- Top half of a palm-sized toy quadcopter's body, with four diagonal arms; 200,000 a year. Heights are from the floor, radii from the centre.
- Lower half: seam 16 mm high, falling to 13 between radii 25 and 38. Each arm offers a 1.6 mm screw hole at radius 24.3 (seat 15.2 high, 3.4 wide) and a ledge beyond radius 37.25, underside 11.5 high.
- Motors: 7 mm cans on a 64 mm square, tops 27 high, to be held down. Each lifts 0.18 N and sheds 2.5 W at full throttle, and sheds 0.8 W in hover.
- Guards: collar bore 8.78 mm at height 27.9, widening 0.8 degrees a side downward; a peg 2.6 mm wide, with a barb on its outer face at radius 38.8, needs a catch 15.8 high.
- Side vanes: split pegs, 2.8 x 2 mm, 36.5 mm out on each side; seat 21.5 high, barbs 5.5 below.
- Blades pass 29.6 high; the circuit board's top is at 19.
- Lamps: a 3 mm LED in each arm at radius 30.8, to be kept in; its back is 16.3 high, and its legs point up with 2 mm between them, across the arm.
- Falls from 1.5 m.

The shell has to close the body, trap four motors and carry the guards and vanes, so I mould it in ABS with a 1 mm wall. Its back falls from 26 mm at the crown to 21 at the pods, clear of the blades.

Each pod runs on as a sleeve, 8.8 mm outside and 7.1 inside. A lip with a 5 mm eye ends it 0.1 mm above the can, so the motor cannot climb out and the guard never pulls on it.

A 3.1 mm boss in each arm takes the screw. Further out a snap hook reaches under the lower half's ledge and keeps the arm's end shut. A window above its barb lets a blade of the mould form it without a slide, and the guard's peg then uses the same window, catching under a tab beside it.

The cooling openings are notches in the rim, which also need no slides. Cross ribs inside the side posts give the vanes' barbs an edge to catch.

The part in FreeCAD (millimetres):

```python
"""Upper shell."""

import math
import FreeCAD as App
import Part
from FreeCAD import Vector

ROTOR_SPACING = 64
ARM_REACH = ROTOR_SPACING / math.sqrt(2)
ROTOR_Z = 31
ARMS = {"front left": 225, "front right": 135, "rear right": 45, "rear left": 315}  # heading of each arm
WALL = 1.0
DRAFT = 1.0
SHUT_OFF = 3  # lean of the faces on which a blade of the mould shuts on its core
LEAD_IN = 0.3
PLAY = 0.15  # between moulded faces that must clear each other
PRESS = 0.04  # takes the shake out of parts that a barb or a post keeps in
WAIST, WAIST_RADIUS = 19.5, 28  # the hollow side between two arms
WAIST_ROUND = 12.5  # how far the upper shell rounds in from its rim at the waist
CROWN_Z, ARM_TOP_Z = 26, 21
SEAM_Z, POD_SEAM_Z = 16, 13
DROOP_FROM, DROOP_TO = 25, 38  # the seam falls between these radii
OVERRUN = 0.6  # each skin starts this far past the seam, which gives its rim draft
POD_R, POD_TOP_R, POD_TOP_Z = 6.5, 5.2, 22
WINDOW_W, WINDOW_H, PORT_D, PORT_ANGLE, ARM_PORT_AT = 3.8, 2.8, 2.0, 45, 40.3  # openings on the seam that cool the motor
SIDE_REACH, SIDE_POD_R, SIDE_POD_TOP_Z = 36.5, 3.4, 21.5
STUB_ROWS = [(13, 10.6, 21.8), (17.5, 7.1, 21.2), (22, 4.7, 20.4), (26.5, 3.5, 19.6), (31, 3.0, 18.9), (35.7, 2.8, 18.4)]  # y, half width, top
STUB_BLEND = 4  # each stub flows out of the waist
EYE_X, EYE_Y, EYE_Z, EYE_D = -17.9, 3, 18.3, 1.3  # two small holes in the nose
MOTOR_TOP_Z = 27
RIB_BACK_R = 4.6
SLEEVE_D, SLEEVE_BORE, SLEEVE_EYE_D, SLEEVE_LIP = 8.8, 7.1, 5, 0.8  # the upper pod runs on as a sleeve, whose lip traps the can
SLEEVE_TOP_Z, SLEEVE_DRAFT = MOTOR_TOP_Z + 0.1 + SLEEVE_LIP, 0.8
SCREW_D = 1.4
PILOT_D = 1.1
BOSS_D = 3.1
SHELL_SCREW_AT, SHELL_SCREW_Z, SHELL_PILOT_DEPTH = 24.3, 14.2, 7
SPINE_T = 0.9
HOOK_AT = 37.1
HOOK_T = 1.0
HOOK_W = 2.1
BARB, BARB_LAND, BARB_Z, BARB_H = 0.6, 0.4, 11.5, 1.8
KEYHOLE_L = 1.8
KEEPER_Z = 15.8  # lower edge of the tab that the guard's peg hooks under
LAMP_AT = 30.8
LAMP_Z = 16.3
LAMP_POST_L = 2  # a post of the upper shell reaches between the legs and keeps the lamp in
PRONG_T, PRONG_W, PRONG_L, PRONG_GAP = 0.8, 2, 5.5, 1.2  # the side vane's split peg


def sin(degrees):
    return math.sin(math.radians(degrees))


def cos(degrees):
    return math.cos(math.radians(degrees))


def tan(degrees):
    return math.tan(math.radians(degrees))


def around(shape, angles):
    """Copies of a shape, turned about z."""
    return [shape.rotated(Vector(0, 0, 0), Vector(0, 0, 1), angle) for angle in angles]


def polygon(points):
    return Part.Face(Part.makePolygon([*points, points[0]]))


def rectangle(at, length, width, z):
    """A level outline, centred on the arm."""
    x, y = length / 2, width / 2
    return Part.makePolygon([Vector(at - x, -y, z), Vector(at + x, -y, z), Vector(at + x, y, z), Vector(at - x, y, z), Vector(at - x, -y, z)])


def drafted(at, length, width, low, high, draft):
    """A block that widens upwards."""
    spread = 2 * (high - low) * tan(draft)
    return Part.makeLoft([rectangle(at, length, width, low), rectangle(at, length + spread, width + spread, high)], True, True)


def droop(radius):
    """0 under the body, 1 at the pods."""
    return min(max((radius - DROOP_FROM) / (DROOP_TO - DROOP_FROM), 0), 1)


def seam(radius):
    return SEAM_Z - (SEAM_Z - POD_SEAM_Z) * droop(radius)


def crest(radius):
    """Height of the back along the middle of an arm."""
    return ARM_TOP_Z + (CROWN_Z - ARM_TOP_Z) * cos(90 * radius / ARM_REACH) ** 2


def spline(points, ways):
    """A cubic spline that passes the points at the parameters 0, 1, 2... and has the given derivatives at its ends."""
    last = len(points) - 1
    poles = [points[0], points[0] + ways[0] / 3, *points[1:-1], points[-1] - ways[1] / 3, points[-1]]
    rows = [(1 / 4, 7 / 12, 1 / 6)] + [(1 / 6, 2 / 3, 1 / 6)] * (last - 3) + [(1 / 6, 7 / 12, 1 / 4)]
    for _ in range(60):  # settles the inner poles
        for k, (before, here, after) in enumerate(rows, 1):
            poles[k + 1] = (points[k] - poles[k] * before - poles[k + 2] * after) / here
    curve = Part.BSplineCurve()
    curve.buildFromPolesMultsKnots(poles, [4] + [1] * (last - 1) + [4], [float(k) for k in range(last + 1)], False, 3)
    return curve.toShape()


def arch(points, ways, corners):
    """A section: a spline through the points, closed by straight lines through the corners."""
    return Part.Wire([spline(points, ways), *Part.makePolygon([points[-1], *corners, points[0]]).Edges])


def flank_section(angle, run, wall):
    """Square to the rim, at an angle along the waist and a run along the arm: a quarter ellipse that goes on over the crest."""
    centre = WAIST + WAIST_RADIUS
    neck = centre * cos(45) - WAIST_RADIUS
    rim = Vector(centre - WAIST_RADIUS * cos(angle) + run * sin(angle), WAIST_RADIUS * sin(angle) + run * cos(angle), 0)
    inward, foot = Vector(-cos(angle), sin(angle), 0), seam(rim.Length) - OVERRUN
    width = neck + (WAIST_ROUND - neck) * cos(2 * angle) ** 3
    step = math.radians(15)
    shoulder = [(width - (width - wall) * cos(t), sin(t)) for t in range(0, 90, 15)]
    back = [(width + (width - wall) * step * k + WAIST_ROUND * cos(2 * angle) ** 2 * (k / 5) ** 3, 1) for k in range(6)]
    spots = [(rim + inward * depth, rise) for depth, rise in shoulder + back]
    points = [p + Vector(0, 0, foot + (crest(p.Length) - wall - foot) * rise) for p, rise in spots]
    ways = [Vector(0, 0, (points[len(shoulder)].z - foot) * step), (points[-1] * 3 - points[-2] * 4 + points[-3]) / 2]
    return arch(points, ways, [Vector(p.x, p.y, foot - 3) for p in (points[-1], points[0] + inward)])


def stub_section(y, half, top, wall):
    """Across a side stub: half an ellipse."""
    foot = seam(y) - OVERRUN
    rise = top - wall - foot
    points = [Vector((half - wall) * cos(t), y, foot + rise * sin(t)) for t in range(0, 181, 15)]
    way = Vector(0, 0, rise * math.radians(15))
    return arch(points, [way, way * -1], [Vector(0, y, foot - 2)])


def beyond_seam():
    """All that lies on the other shell's side of the seam."""
    far, end = 2 * ROTOR_SPACING, SEAM_Z - ROTOR_SPACING
    return revolved(0, [(DROOP_FROM, SEAM_Z), (DROOP_TO, POD_SEAM_Z), (far, POD_SEAM_Z), (far, end)])


def motor_pod(wall):
    """About z: a barrel that narrows to the guard's collar."""
    r, start = POD_R - wall, POD_SEAM_Z - 2
    low = Vector(r, 0, POD_SEAM_Z - OVERRUN)
    shoulder = Vector(POD_TOP_R - 0.7 * wall, 0, POD_TOP_Z - wall)
    # the arc leaves the barrel's foot upright
    across, up = r - shoulder.x, shoulder.z - low.z
    bend = (across ** 2 + up ** 2) / (2 * across)
    half = math.atan2(up, bend - across) / 2
    middle = Vector(r - bend + bend * math.cos(half), 0, low.z + bend * math.sin(half))
    lines = Part.makePolygon([shoulder, Vector(0, 0, shoulder.z), Vector(0, 0, start), Vector(r, 0, start), low])
    section = Part.Wire([Part.Arc(low, middle, shoulder).toShape(), *lines.Edges])
    return Part.Face(section).revolve(Vector(0, 0, 0), Vector(0, 0, 1), 360)


def side_pod(wall):
    """About z: a post with a rounded shoulder."""
    middle = seam(SIDE_REACH)
    start, end = middle - 3, SIDE_POD_TOP_Z - wall
    r = lambda z: SIDE_POD_R - wall - (z - middle) * tan(DRAFT)
    post = Part.makeCone(r(start), r(end), end - start, Vector(0, 0, start))
    return post.makeFillet(1.3 - wall, [e for e in post.Edges if e.CenterOfMass.z > end - 0.01])


def skin(wall=0.0):
    """The body above the seam as one solid; with a wall, the room inside it."""
    run_out = (ARM_REACH - 1 - (WAIST + WAIST_RADIUS) * cos(45)) / 3
    stations = [(-45, -k * run_out) for k in (3, 2, 1)] + [(7.5 * k, 0) for k in range(-6, 7)] + [(45, k * run_out) for k in (1, 2, 3)]
    # from the crest of one arm to the next
    sector = polygon([Vector(0, 0, 0), Vector(ROTOR_SPACING, -ROTOR_SPACING, 0), Vector(ROTOR_SPACING, ROTOR_SPACING, 0)]).extrude(Vector(0, 0, ROTOR_Z))
    flank = Part.makeLoft([flank_section(angle, run, wall) for angle, run in stations], True, False, False, 8).common(sector).Solids[0]
    flank.limitTolerance(1e-4)
    pair = [flank, flank.mirror(Vector(0, 0, 0), Vector(1, -1, 0))]
    flanks = pair + [half.mirror(Vector(0, 0, 0), Vector(1, 1, 0)) for half in pair]
    # the faces on which the flanks meet, upright along the arms, are left out
    faces = [f for half in flanks for f in half.Faces if abs(abs(f.CenterOfMass.x) - abs(f.CenterOfMass.y)) > 0.01]
    body = Part.Solid(Part.Shell(faces))

    stub = Part.makeLoft([stub_section(*row, wall) for row in STUB_ROWS], True, False, False, 8)
    large_pod = motor_pod(wall).translated(Vector(ARM_REACH, 0, 0))
    small_pod = side_pod(wall).translated(Vector(SIDE_REACH, 0, 0))
    body = body.fuse(around(stub, (0, 180)))
    body = body.fuse(around(large_pod, ARMS.values()))
    return body.fuse(around(small_pod, (90, 270)))


def outside():
    """The skin, cut off at the seam, with its stubs blended into the waist."""
    body = skin().cut(beyond_seam())
    at_stub_root = lambda edge: (abs(edge.CenterOfMass.x) < STUB_BLEND and abs(abs(edge.CenterOfMass.y) - WAIST) < STUB_BLEND
                                 and edge.BoundBox.ZLength > WALL)
    return body.makeFillet(STUB_BLEND, [e for e in body.Edges if at_stub_root(e)])


def at_each_arm(shapes):
    return [copy for shape in shapes for copy in around(shape, ARMS.values())]


def pod_windows():
    """Cutters for the cooling openings that straddle the seam."""
    inside, through = RIB_BACK_R - 0.6, POD_R - RIB_BACK_R + 1.2
    cutters = []
    for way in (1, -1):
        outward = Vector(0, way, 0)
        middle = Vector(ARM_REACH, way * inside, POD_SEAM_Z)
        side, end, up = Vector((WINDOW_W - WINDOW_H) / 2, 0, 0), Vector(WINDOW_W / 2, 0, 0), Vector(0, 0, WINDOW_H / 2)
        slot = Part.Wire([
            Part.LineSegment(middle - side + up, middle + side + up).toShape(),
            Part.Arc(middle + side + up, middle + end, middle + side - up).toShape(),
            Part.LineSegment(middle + side - up, middle - side - up).toShape(),
            Part.Arc(middle - side - up, middle - end, middle - side + up).toShape(),
        ])
        cutters.append(Part.Face(slot).extrude(outward * through))
        for at, heading in ((ARM_REACH, PORT_ANGLE), (ARM_PORT_AT, 90)):
            outward = Vector(cos(heading), way * sin(heading), 0)
            cutters.append(Part.makeCylinder(PORT_D / 2, through, Vector(at, 0, POD_SEAM_Z) + outward * inside, outward))
    return cutters


def hook_flanks():
    """The wedge whose two sides hook, keyhole and keeper share."""
    half = lambda z: HOOK_W / 2 + (z - BARB_Z + PLAY) * tan(SHUT_OFF)
    section = polygon([Vector(0, -half(0), 0), Vector(0, half(0), 0), Vector(0, half(ROTOR_Z), ROTOR_Z), Vector(0, -half(ROTOR_Z), ROTOR_Z)])
    return section.extrude(Vector(ARM_REACH, 0, 0))


def keyhole():
    """Cutter for the window over a hook's barb; it also forms the hook's outer face and the keeper's inner one."""
    low = BARB_Z - PLAY
    spread = lambda z: (z - low) * tan(DRAFT / 2)
    edge = HOOK_AT + KEYHOLE_L + spread(KEEPER_Z)
    corners = [(HOOK_AT, low), (edge - (KEEPER_Z - low) * tan(SHUT_OFF), low), (edge, KEEPER_Z), (HOOK_AT + KEYHOLE_L + spread(CROWN_Z), CROWN_Z),
               (HOOK_AT - spread(CROWN_Z), CROWN_Z)]
    cutter = polygon([Vector(x, -HOOK_W, z) for x, z in corners]).extrude(Vector(0, 2 * HOOK_W, 0))
    return cutter.common(hook_flanks())


def eyes():
    return [Part.makeCone(EYE_D / 2, EYE_D / 2 + 0.1, CROWN_Z - EYE_Z, Vector(EYE_X, y, EYE_Z)) for y in (EYE_Y, -EYE_Y)]


def revolved(at, profile):
    """A boss or a hole about an upright axis on the arm, from (radius, z) corners whose two ends are joined to that axis."""
    corners = [(0, profile[0][1]), *profile, (0, profile[-1][1])]
    return polygon([Vector(at + r, 0, z) for r, z in corners]).revolve(Vector(at, 0, 0), Vector(0, 0, 1), 360)


def upper_fittings():
    """What hangs from the back of an arm: screw boss, lamp post, snap hook and the keeper of the guard's peg."""
    foot, root = SHELL_SCREW_Z + WALL, crest(SHELL_SCREW_AT) - WALL / 2
    boss = revolved(SHELL_SCREW_AT, [(BOSS_D / 2 - LEAD_IN / 2, foot), (BOSS_D / 2, foot + LEAD_IN), (BOSS_D / 2 + (root - foot) * tan(DRAFT), root)])
    pilot = revolved(SHELL_SCREW_AT, [(SCREW_D / 2, foot), (PILOT_D / 2, foot + LEAD_IN), (PILOT_D / 2 - 0.05, foot + SHELL_PILOT_DEPTH)])
    land, hook_root = BARB_Z - PLAY - BARB_LAND, crest(HOOK_AT) - WALL / 2
    hook_middle = HOOK_AT + (BARB - HOOK_T) / 2
    hook = drafted(hook_middle, HOOK_T + BARB, 2 * HOOK_W, land, hook_root, DRAFT)
    tabs = []
    for at, length, width, low in ((LAMP_AT, LAMP_POST_L, SPINE_T, LAMP_Z + PLAY), (HOOK_AT + KEYHOLE_L + WALL / 2, WALL + PLAY, 2 * HOOK_W, KEEPER_Z)):
        tabs.append(drafted(at, length, width, low, crest(at) - WALL / 2, DRAFT / 2))
    fittings = hook.fuse(tabs).common(hook_flanks())
    barb = Part.makeLoft([
        rectangle(HOOK_AT - 0.6 * HOOK_T, 0.6 * HOOK_T, HOOK_W - LEAD_IN, BARB_Z - BARB_H),
        rectangle(hook_middle, HOOK_T + BARB, HOOK_W - 2 * BARB_LAND * tan(SHUT_OFF), land),
    ], True, True)
    return fittings.fuse([barb, boss]).removeSplitter().cut(pilot)


def pod_sleeve():
    """Stands on the upper pod, covers the can and carries the guard."""
    r, foot = SLEEVE_D / 2, POD_TOP_Z - WALL / 2
    height = SLEEVE_TOP_Z - foot
    sleeve = Part.makeCone(r + height * tan(SLEEVE_DRAFT), r, height, Vector(ARM_REACH, 0, foot))
    return sleeve.makeFillet(SLEEVE_LIP / 2, [e for e in sleeve.Edges if e.CenterOfMass.z > SLEEVE_TOP_Z - 0.01])


fittings, windows, key, light_holes, sleeve = upper_fittings(), pod_windows(), keyhole(), eyes(), pod_sleeve()
under_lip, mouth = SLEEVE_TOP_Z - SLEEVE_LIP, SLEEVE_BORE / 2 + (MOTOR_TOP_Z - POD_TOP_Z) * tan(SLEEVE_DRAFT)
motor_hole = revolved(ARM_REACH, [(mouth + 2 * LEAD_IN, POD_TOP_Z - 1.2 * WALL), (mouth, POD_TOP_Z - 0.4 * WALL), (SLEEVE_BORE / 2, under_lip), (SLEEVE_EYE_D / 2, under_lip),
                                  (SLEEVE_EYE_D / 2, SLEEVE_TOP_Z)])
shell = outside().cut(skin(WALL))
shell = shell.fuse(at_each_arm([*fittings.Solids, sleeve])).removeSplitter()
shell = shell.cut(at_each_arm([key, motor_hole, *windows]))
shell = shell.cut(light_holes)

# ribs that the vanes' barbs catch under
rib = drafted(SIDE_REACH, 2 * SIDE_POD_R - 1.4 * WALL, SPINE_T, SIDE_POD_TOP_Z - PRONG_L, SIDE_POD_TOP_Z - 0.8 * WALL, DRAFT / 2)
shell = shell.fuse(around(rib, (90, 270))).removeSplitter()

# holes for their pegs
peg_l, peg_w = 2 * PRONG_T + PRONG_GAP - PRESS, PRONG_W + 2 * PLAY
peg_hole = Part.makeBox(peg_l, peg_w, PRONG_L, Vector(SIDE_REACH - peg_l / 2, -peg_w / 2, SIDE_POD_TOP_Z - PRONG_L))
shell = shell.cut(around(peg_hole, (90, 270)))

result = shell
Part.show(result)
```
